Two openings in the side of a robot's hollow cast arm need closing against dust and weld spatter. Both are alike: 50 mm wide and 76 mm long with 24 mm corner radii, milled straight through a wall about 7 mm thick. The surface round them is painted as cast and slopes, so it can't serve as a sealing face: over the 76 mm it falls by about 1 mm at one opening and 6 mm at the other, measured along the hole. The arm swings at up to 140°/s, and the closure must stay in by itself. There are no threads near the openings, and none can be added. It should go in by hand from outside, with nothing to reach from behind. Oil mist is usual. 1,200 a year.

With no threads and no flat face, the plug has to seal and hold on the milled edge of the hole itself. That calls for rubber; NBR stands the oil mist.

The plug is 51.2 × 77.2 mm at its face, 1.2 mm larger than the hole, and tapers by 2° a side. At its inner end it is still about 0.6 mm oversize, so it grips all round. A 1 mm radius there starts it into the hole.

It is 9 mm deep for the 7 mm wall. Where the surface falls by 6 mm, a plug that is flush at the high end would reach only 3 mm into the wall at the low end, and 1 mm of that is lost to the radius. That plug must be pressed in until it lies 2 mm below the surface at the high end: it then has 5 mm of wall at both ends, and stands 4 mm proud at the low one. A solid block would be hard to squeeze in by hand, so it is hollowed from behind to a 3 mm floor and a rim of between 3 and 4 mm, which can flex. Taper and hollow both let the plug leave in the same direction, so a plain two-part mould presses it.

The part in CadQuery (millimetres):

```python
"""Eye plug."""

import cadquery as cq

EYE = (50, 76)
EYE_PLUG_DEPTH = 9


def eye(grow=0):
    half, long = EYE[0] / 2 + grow, EYE[1] / 2 + grow
    return cq.Sketch().rect(2 * half, 2 * long).vertices().fillet(half - 1)


plug = (
    cq.Workplane("XY")
    .placeSketch(eye(0.6))
    .extrude(EYE_PLUG_DEPTH, taper=2)
    .faces(">Z")
    .edges()
    .fillet(1)
)

pocket = (
    cq.Workplane("XY", origin=(0, 0, EYE_PLUG_DEPTH))
    .placeSketch(eye(-3))
    .extrude(3 - EYE_PLUG_DEPTH, taper=3)
    .faces("<Z")
    .edges()
    .fillet(1.5)
)

result = plug.cut(pocket)
```
